This bracket stands on the front gearbox of a 1/10-scale car and holds the tops of both dampers, the inner ends of two camber links and two posts of the equipment deck. The gearbox face leans back 8°. On it, from the axle's centre, four 3 mm screws sit 9 mm to each side at heights 32 and 45 mm. The face is 27.6 mm wide and ends 50 mm up; the gearbox's cover, here up to 28.4 mm wide, rises before it to 26.7 mm. Damper eyes, 7.6 mm wide, are centred 23 mm ahead of the face, 36 mm to each side, 58 mm up; each pushes up to 70 N. Link balls, 7.6 mm wide, are centred 8.5 mm ahead, at 30 and 20 mm. The deck posts are vertical, with 6 mm spigots 9 mm long, each with a flat in front, 2.3 mm from its axis, and an M3 cross hole through the flat, 4.5 mm below the shoulder; they stand 6.5 mm behind the axle, 21.5 mm to each side, shoulders 67 mm above it, and must release by one screw each. Twelve a year.

Three sets of points in different planes, two of them at 8° to each other, suit sintering in PA12: the vertical sockets and the leaning plate come out in one piece, without moulds.

The base is a 4.7 mm plate, which puts the link balls at their 8.5 mm directly on its face. A thicker bar joins the two damper points, and two ribs run up behind the plate.

Each damper boss is 8.8 mm square and reaches out to 19.2 mm, where the eye begins. At its root, 70 N on an 18.3 mm lever gives about 13 MPa, against some 48 MPa for the material.

The deck sockets are 12 mm square around a 6.2 mm hole, leaving 2.9 mm walls. A flat inside makes the hole D-shaped, so a post can enter only with its cross hole facing the 3.4 mm hole of its screw.

The model, in CadQuery:

```python
"""Front tower, from the axle's centre: x points ahead, square to the gearbox face, and z up along it, so the vertical deck posts lean 8 degrees forward here."""

import cadquery as cq

TYRE_D = 102
AXLE_Z = TYRE_D / 2
KICK_UP = 8  # degrees that the front gearbox face leans back
CLEAR = 3.2
PILOT = 2.4
PLAY = 0.2
BALL_W = 7.6
TOWER_T = 4.7
TOWER_SCREWS = [(y, z) for y in (-9, 9) for z in (32, 45)]
CAMBER_IN = (30, 20)
SHOCK_X, SHOCK_TOP = 23, (36, 58)
DECK_POST_X, DECK_POST_Y, DECK_POST_L, DECK_SPIGOT, DECK_FLAT, DECK_SOCKET = -6.5, 21.5, 10, (6, 9), 2.3, 12
MDF_T = 5
DECK_Z = 133
SIDES = (1, -1)


def upright(half):
    """A whole outline from its half at positive first coordinate."""
    return [*half, *[(-a, b) for a, b in reversed(half)]]


def level(body):
    """Lean a body from the deck's frame into the tower's."""
    return body.rotate((0, 0, 0), (0, 1, 0), KICK_UP)


def make_front_tower():
    y, z = SHOCK_TOP
    top, (spigot, deep) = DECK_Z - MDF_T - DECK_POST_L - AXLE_Z, DECK_SPIGOT

    half = [(15.5, 27.5, 1), (23, 14.5, 3), (36, 14.5, 4), (36, 24, 4), (32, 34, 6), (y + 5, z - 7, 4), (y + 5, z + 4, 4)]
    plate = cq.Workplane("YZ").polyline(upright([p[:2] for p in half])).close().extrude(TOWER_T)
    for a, b, radius in half:
        plate = (
            plate.edges("|X")
            .filter(lambda e: abs(abs(e.Center().y) - a) < 0.01 and abs(e.Center().z - b) < 0.01)
            .fillet(radius)
        )

    bar = (
        cq.Workplane("YZ", origin=(-3, 0, z - 0.25))
        .rect(2 * y, 7.5)
        .extrude(TOWER_T + 3)
        .edges("|X")
        .fillet(1)
    )
    plate = plate.union(bar)
    plate = plate.cut(cq.Workplane("YZ").pushPoints(TOWER_SCREWS).circle(CLEAR / 2).extrude(TOWER_T))

    for s in SIDES:
        # rib behind the plate, beside the gearbox
        rib = (
            cq.Workplane("XZ", origin=(0, s * 17, 0))
            .polyline([(1, 28), (1, z), (-6, z), (-6, 42), (0, 28)])
            .close()
            .extrude(2, both=True)
        )
        shock = (
            cq.Workplane("YZ", origin=(TOWER_T / 2, s * y, z))
            .rect(8.8, 8.8)
            .extrude(SHOCK_X - BALL_W / 2 - TOWER_T / 2)
            .edges("|X")
            .fillet(2.5)
        )
        shock_pilot = cq.Workplane("YZ", origin=(SHOCK_X - 13, s * y, z)).circle(PILOT / 2).extrude(13)

        camber = cq.Workplane("YZ", origin=(-4, s * CAMBER_IN[0], CAMBER_IN[1]))
        camber_boss = camber.circle(4).extrude(5)
        camber_pilot = camber.circle(PILOT / 2).extrude(TOWER_T + 4)

        # D socket of a deck post
        post_y = s * DECK_POST_Y
        socket = (
            cq.Workplane(origin=(DECK_POST_X, post_y, top - deep - 4))
            .box(DECK_SOCKET, DECK_SOCKET, deep + 4, centered=(True, True, False))
            .edges("|Z")
            .fillet(2)
        )
        flat = cq.Workplane(origin=(DECK_POST_X + DECK_FLAT, post_y, top - deep - 1)).box(
            spigot / 2 + 1 - DECK_FLAT, spigot, deep, centered=(False, True, False)
        )
        screw = (
            cq.Workplane("YZ", origin=(DECK_POST_X, post_y, top - deep / 2))
            .circle((CLEAR + PLAY) / 2)
            .extrude(DECK_SOCKET)
        )
        hollow = (
            cq.Workplane(origin=(DECK_POST_X, post_y, top - deep - 0.5))
            .circle((spigot + PLAY) / 2)
            .extrude(deep + 0.5)
            .cut(flat)
        )

        plate = plate.union(rib).union(shock).union(camber_boss).union(level(socket))
        plate = plate.cut(shock_pilot).cut(camber_pilot).cut(level(hollow)).cut(level(screw))
    return plate


result = make_front_tower()
```
